- Removable front plate over a controller board, set flush in the face of a rack power strip. 10,000 a year.
- Datum (mm): plate centre, x right, y up, depth behind the outer face.
- The case: walls 50.8 apart; opening 203.4 long at full width and 208.2 long over the middle 46.2. M3 side screws 8.2 deep at y -92.5 and 84.5.
- A tray's side walls behind the plate end 15.1 deep.
- Display: view 39 x 40.5 at (0, 37.6).
- Button caps: diameter 10 at x -12, 0, 12, y -1. Reset switch, worked with a pin: (0, -22). Lamp: diameter 3 at (8, -22).
- Sockets: 15.5 x 13.6 at (-10, -44); 15.5 x 11.8 at (8, -45.5), (-10, -64.7), (8, -64.7); 12.5 x 16.5 at (-10.5, -82.3); 18 x 11.8 at (8, -82).
- Touchable metal must be earthed through the case.

Twelve openings of fixed size and 10,000 plates a year pay for a progressive die. The plate is 1.2 mm DC01 steel, flanged on a brake and powder coated, with the threads for the side screws kept bare, as the earth bond from the case runs through them.

It measures 50.4 x 207.6 mm, which leaves 0.2 mm at each side wall and 0.3 mm at each end. The corners are open, so the four flanges fold without meeting.

The side flanges are 15 mm deep and stop 0.1 mm short of the tray, which backs the plate when someone pushes a plug in. Collars drawn inward in these flanges give each M3 screw 2.4 mm of thread. The end flanges are 8 mm deep.

Sockets and caps have 0.35 mm clearance all round. That leaves 1.3 mm between the button holes, the narrowest web and just over one sheet thickness. The reset hole is 2 mm, too small for a fingertip.

The model, in FreeCAD:

```python
"""Faceplate, centred on x = 0 and z = 0.

Here z is up and y is the depth behind the outer face. FACE_Z and FACE_SCREW_Z are heights above the case's lower end.
"""

import math

import FreeCAD as App
import Part
from FreeCAD import Vector

WIDTH = 56
T, R = 1.2, 1.2  # sheet and inside bend radius
BEND = R + T
LAP = 0.2  # between sheets that are screwed together; two coats of powder take 0.12
COVER_W = WIDTH - 2 * (T + LAP)
FACE_SCREW_Y, FACE_SCREW_Z = 8.2, (414, 591)
COLLAR_H = 1.2
FACE_Z, FACE_L = 506.5, 207.6
FACE_W = COVER_W - 2 * (T + LAP)
FACE_D = 15
FACE_END_D = 8
LCD_AT, LCD_VIEW = (0, 37.6), (39, 40.5)
BUTTON_D, BUTTON_AT = 10, [(x, -1) for x in (-12, 0, 12)]
RESET_AT, RESET_HOLE = (0, -22), 2
LAMP_AT = (8, -22)
LAMP_HOLE = 3.4
PORTS = {  # middle and face
    "network": ((-10, -44), (15.5, 13.6)), "sensor": ((8, -45.5), (15.5, 11.8)),
    "in": ((-10, -64.7), (15.5, 11.8)), "out": ((8, -64.7), (15.5, 11.8)),
    "serial": ((-10.5, -82.3), (12.5, 16.5)), "usb": ((8, -82), (18, 11.8))}
PORT_GAP = 0.35
SIDES = (1, -1)


def u_channel(width, depth, length):
    """Open towards +y, with its length along z and centred."""
    x = width / 2

    def line(x1, y1, x2, y2):
        return Part.LineSegment(Vector(x1, y1, 0), Vector(x2, y2, 0)).toShape()

    def bend(side, r):
        cx = side * (x - BEND)
        k = r * math.sqrt(0.5)
        return Part.Arc(
            Vector(cx + side * r, BEND, 0),
            Vector(cx + side * k, BEND - k, 0),
            Vector(cx, BEND - r, 0),
        ).toShape()

    section = Part.Face(Part.Wire([
        line(-x, depth, -x, BEND),
        bend(-1, BEND),
        line(-x + BEND, 0, x - BEND, 0),
        bend(1, BEND),
        line(x, BEND, x, depth),
        line(x, depth, x - T, depth),
        line(x - T, depth, x - T, BEND),
        bend(1, R),
        line(x - BEND, T, -x + BEND, T),
        bend(-1, R),
        line(-x + T, BEND, -x + T, depth),
        line(-x + T, depth, -x, depth),
    ]))
    section.translate(Vector(0, 0, -length / 2))
    return section.extrude(Vector(0, 0, length))


def tray(width, length, side_depth, end_depth):
    """A face on y = 0 with four flanges and open corners."""
    walls = u_channel(width, side_depth, length - 2 * BEND)
    ends = u_channel(length, end_depth, width - 2 * BEND)
    ends.rotate(Vector(0, 0, 0), Vector(0, 1, 0), -90)
    return walls.fuse(ends).removeSplitter()


def side_cylinders(side, d):
    """Drawn inward from the outer face of a side wall."""
    return [
        Part.makeCylinder(
            d / 2,
            T + COLLAR_H,
            Vector(side * FACE_W / 2, FACE_SCREW_Y, z - FACE_Z),
            Vector(-side, 0, 0),
        )
        for z in FACE_SCREW_Z
    ]


def rect_opening(at, w, h):
    return Part.makeBox(w, T, h, Vector(at[0] - w / 2, 0, at[1] - h / 2))


def round_opening(at, r):
    return Part.makeCylinder(r, T, Vector(at[0], 0, at[1]), Vector(0, 1, 0))


openings = [rect_opening(LCD_AT, *LCD_VIEW)]
openings += [round_opening(at, BUTTON_D / 2 + PORT_GAP) for at in BUTTON_AT]
openings.append(round_opening(RESET_AT, RESET_HOLE / 2))
openings.append(round_opening(LAMP_AT, LAMP_HOLE / 2))
for at, (w, h) in PORTS.values():
    openings.append(rect_opening(at, w + 2 * PORT_GAP, h + 2 * PORT_GAP))

plate = tray(FACE_W, FACE_L, FACE_D, FACE_END_D).cut(openings)
for s in SIDES:
    plate = plate.fuse(side_cylinders(s, 3 + T)).cut(side_cylinders(s, 3))

result = plate.removeSplitter()
Part.show(result)
```
